Two steps of a servo's gearing meet in this part, which turns freely on a fixed 1 mm steel pin. Both neighbours share an axis 6 mm from the pin. Heights count from the top of the gear below it on the same pin. An 8-tooth pinion of module 0.35, tip diameter 3.75 mm, drives it from -0.1 to 2.4 mm at a ratio of 3.25. It drives a 22-tooth wheel of module 0.4, tip diameter 9.75 mm, which lies from 2.5 to 6.4 mm, at a ratio of 3.14. The pressure angle is 20 degrees. A fixed face above is at 6.6 mm, and the room round the pin is 10.3 mm across up to 3.05 mm; above that it is 4.3 mm wide and open toward the neighbours' axis. The driving pinion's own wheel, 10 mm across, turns under this gear with its top at -0.1 mm. At stall the second step carries 44 N on its teeth, for seconds; running speed is about 310 rpm, greased, indoors. The yearly quantity is 100,000.

The ratios give a 26-tooth wheel below and a 7-tooth pinion above, in one piece so that no joint has to carry the torque.

The 44 N on the small pinion decide the material. I estimate a root stress a little over 100 MPa, which calls for glass-filled nylon, and even that has little reserve. The pinion's teeth are shifted outward by 0.45 of the module, which thickens them, and all roots are fully rounded. About 0.5 mm stays between root and bore.

The wheel is 2.2 mm wide and 9.65 mm across its tips. The whole gear is 6.4 mm high, which leaves 0.2 mm of end play in all and lets the pinion cover the full 3.9 mm of the next wheel. The bore has 0.04 mm of play.

It is injection moulded. The gate sits in a dimple 0.5 mm deep in the underside, so its stub can't rub on the driving pinion's wheel, which passes 0.2 mm below.

The part in build123d (millimetres):

```python
"""Third gear. Origin in its underside, 0.1 mm above the top of the gear below; GEAR_3_Z and THRUST_Z count from the underside of the servo's case."""

from math import acos, cos, hypot, pi, radians, sin, sqrt, tan
from build123d import *

END_PLAY = 0.1  # at each thrust face, 0.3 in a stack of two gears
MESHES = [
    (0.2, 5.3, (9, 0.5, 2.35), (44, -0.5, 9.05)),
    (0.25, 6, (9, 0.75, 3), (38, -0.22, 10)),
    (0.35, 6, (8, 0.45, 3.75), (26, -0.3, 9.65)),
    (0.4, 6, (7, 0.45, 3.85), (22, 0.1, 9.75)),  # both shifts are positive, for thick teeth where the load is highest
]
PRESSURE_ANGLE, BACKLASH, TIP_CLEARANCE = 20, 0.02, 0.06  # the backlash comes off each gear
GEAR_3_Z = 18.7
FACE_3 = 2.2
THRUST_Z = 25.2
PIN_D = 1
RUN_FIT = 0.04
BORE_LEAD = 0.2  # lead-in of the small bores
GATE_R, DIMPLE_D, DIMPLE_H = 2.3, 1.8, 0.5  # each gear's gate tears off in a dimple, clear of the next wheel
BASE = (Align.CENTER, Align.CENTER, Align.MIN)


def level(z):
    return Plane.XY.offset(z)


def polar(radius, angle):
    return radius * cos(angle), radius * sin(angle)


def toothing(module, gear, root_r, first, z):
    """Involute teeth, radial under the base circle, with fully rounded roots; the first one points to the angle given."""
    teeth, shift, tip_d = gear
    alpha, step = radians(PRESSURE_ANGLE), 2 * pi / teeth
    pitch_r = module * teeth / 2
    base_r = pitch_r * cos(alpha)
    thickness = module * (pi / 2 + 2 * shift * tan(alpha)) - BACKLASH

    def half(radius):
        roll = acos(min(base_r / radius, 1))
        return thickness / (2 * pitch_r) + tan(alpha) - alpha - (tan(roll) - roll)

    # The root's circle touches both flanks at their feet
    gap = step / 2 - half(base_r)
    foot_r = root_r * cos(gap) / (1 - sin(gap))
    if foot_r > base_r:
        round_r = module / 2
        for _ in range(20):
            round_r = base_r * (step / 2 - half(root_r + round_r))
        foot_r = hypot(base_r, sqrt((root_r + round_r) ** 2 - base_r**2) - round_r)
    elif base_r - foot_r < module / 10:
        foot_r = base_r
    start_r = max(foot_r, base_r)
    flank = [start_r + (tip_d / 2 - start_r) * (k / 5) ** 1.5 for k in range(6)]
    with BuildLine() as tooth:
        for side in (-1, 1):
            Spline([polar(r, side * half(r)) for r in flank])
            if foot_r < base_r:
                Line([polar(r, side * half(r)) for r in (foot_r, base_r)])
        ThreePointArc([polar(tip_d / 2, side * half(tip_d / 2)) for side in (-1, 0, 1)])
        ThreePointArc(polar(foot_r, half(foot_r)), polar(root_r, step / 2), polar(foot_r, step - half(foot_r)))
    with BuildSketch(level(z)) as outline:
        make_face([edge.rotate(Axis.Z, first + k * 360 / teeth) for k in range(teeth) for edge in tooth.edges()])
    return outline.sketch


def pinion_teeth(mesh, toward, z=0.0):
    """The pinion of a mesh, with a tooth toward its wheel."""
    module, centres, pinion, (_, _, wheel_d) = MESHES[mesh]
    return toothing(module, pinion, centres - wheel_d / 2 - TIP_CLEARANCE, toward, z)


def wheel_teeth(mesh, toward):
    """The wheel of a mesh, with a gap toward its pinion."""
    module, centres, (_, _, pinion_d), wheel = MESHES[mesh]
    return toothing(module, wheel, centres - pinion_d / 2 - TIP_CLEARANCE, toward + 180 / wheel[0], 0)


def dimple_depth(face):
    return min(DIMPLE_H, face / 3)


def gate_dimple(face):
    """The hollow in a wheel's underside that hides the stub of its gate."""
    with BuildPart() as dimple, Locations((-GATE_R, 0)):
        Cone(DIMPLE_D / 2, DIMPLE_D / 2 - BORE_LEAD, dimple_depth(face), align=BASE)
    return dimple.part


mesh = 2
toward_driver = 0
toward_driven = 0
face = FACE_3
height = THRUST_Z - END_PLAY - GEAR_3_Z
shaft_d = PIN_D

bore_r = (shaft_d + RUN_FIT) / 2
with BuildPart() as gear:
    extrude(wheel_teeth(mesh, toward_driver), face)
    extrude(pinion_teeth(mesh + 1, toward_driven, face), height - face)
    Cylinder(bore_r, height, align=BASE, mode=Mode.SUBTRACT)
    Cone(bore_r + BORE_LEAD, bore_r, BORE_LEAD, align=BASE, mode=Mode.SUBTRACT)
    add(gate_dimple(face), mode=Mode.SUBTRACT)

result = gear.part
```
